Background: a drum case has a D-shaped plastic tub, and its side wall needs a cushion between wall and drum.

Datum: the tub's rim and axis.
- Inside wall: radius 214.2 mm at the rim, closing in by 1°; flat side 210.2 mm from the axis; flanks at 30° between the two.
- A separate strip, 60 mm wide, covers a rib in the middle of the crown and another in the middle of the flat side. The cushion fills the wall between them on both sides.
- The lid's padding reaches 7.5 mm below the rim. The floor cushion's face is 142.1 mm below it.
- The drum is up to 400 mm across its lugs and weighs 7.5 kg. It is dropped in and lifted out by hand, and the case gets knocked.
- 5,000 cases a year, each with a left and a right side to cover.

Two ribs divide the wall into equal left and right runs, so I make one piece that serves both: turned with its rim edge to the floor, it fits the other side. It is a plain strip of 10 mm polyurethane foam, about 615 mm long and 134 mm high, cut flat on a steel-rule die and bent to the wall as it is glued.

It starts 8 mm below the rim, which clears the lid's padding by 0.5 mm, and ends on the floor cushion's face. Its ends stop 0.4 mm short of the strips over the ribs. Where flank meets flat side, it turns on a 15 mm radius at mid-thickness, which the foam can follow without a cut.

At the floor, where the draft has closed the wall in, 403 mm remain between the two sides, but only 399.5 mm between crown and flat side, where the strips lie flush with the foam. That is 0.5 mm less than the drum's 400 mm. The room reaches 400 mm about 15 mm above the floor cushion, and the lugs sit higher than that, above the drum's lower hoop. So the drum still drops in, but with only a millimetre or two to spare; where a lug touches, the foam gives.

The part in OpenSCAD (millimetres):

```openscad
/*
Wall liner, as bent to the wall. Origin on the tub's axis, 8 mm below the rim; z runs toward the floor, y toward the crown.
*/

$fn = 360;

WALL = 3.2;
DRAFT = 1;
SLOPE = tan(DRAFT);
LID_R = 223; // at the rim
LID_FLAT = 219;
LID_DEPTH = 60;
FLANK = 30;
EDGE_R = 10;
LID_PLAY = 1.5;
LID_SEAT_R = EDGE_R - WALL; // the base's rim seats in the lid's inside corner, on six lands round the case
RIM_Y = EDGE_R - sqrt(pow(LID_SEAT_R, 2) - pow(LID_SEAT_R - LID_PLAY, 2));
BACK_Y = 161;
BASE_DEPTH = BACK_Y - RIM_Y;
BASE_INSET = (LID_DEPTH - EDGE_R) * SLOPE + WALL + LID_PLAY;
FOAM = 10;
FOAM_BEND_R = 15;
LINER_SET_DOWN = 8;
LINER_SEAM = 0.4;
STRIP_W = 60;
LINER_INSET = BASE_INSET + WALL + LINER_SET_DOWN * SLOPE;
LINER_H = BASE_DEPTH - WALL - FOAM - LINER_SET_DOWN;

// Where a flank that is tangent to radius r meets the flat side.
function corner_x(r, flat) = (r - flat * sin(FLANK)) / cos(FLANK);

// The direction square to the straight of a band, on its right, from one turn to the next.
// A turn is [centre, radius]: to the left if positive, an end if 0.
function run(a, b) =
    let (d = b[0] - a[0])
    atan2(d[1], d[0]) - 90 - asin((b[1] - a[1]) / norm(d));

// The points along one side of a band, with the arcs round its turns.
function side(turns, offset) =
    let (
        last = len(turns) - 1,
        runs = [for (i = [0 : last - 1]) run(turns[i], turns[i + 1])]
    )
    [
        for (i = [0 : last])
            let (
                start = runs[max(i - 1, 0)],
                sweep = runs[min(i, last - 1)] - start,
                steps = ceil(abs(sweep) * $fn / 360)
            )
            for (k = [0 : steps])
                let (a = start + sweep * k / max(steps, 1))
                turns[i][0] + (turns[i][1] + offset) * [cos(a), sin(a)]
    ];

// The section of a band that is laid round the turns.
module band(turns, thickness) {
    outer = side(turns, thickness / 2);
    inner = side(turns, -thickness / 2);
    polygon(concat(outer, [for (i = [len(inner) - 1 : -1 : 0]) inner[i]]));
}

// Half of the wall, from the rib in the flat side to the one in the crown.
function liner_turns() =
    let (
        r = LID_R - LINER_INSET - FOAM / 2,
        flat = LID_FLAT - LINER_INSET - FOAM / 2,
        end = STRIP_W / 2 + LINER_SEAM,
        bend = FOAM_BEND_R
    )
    [
        [[end, -flat], 0],
        [[corner_x(r - bend, flat - bend), bend - flat], bend],
        [[0, 0], r],
        [[end + 1, sqrt(pow(r, 2) - pow(end, 2))], 0]
    ];

// The foam is drawn upright; glued in, it follows the wall's draft
module liner() {
    linear_extrude(height = LINER_H)
        band(liner_turns(), FOAM);
}

liner();
```
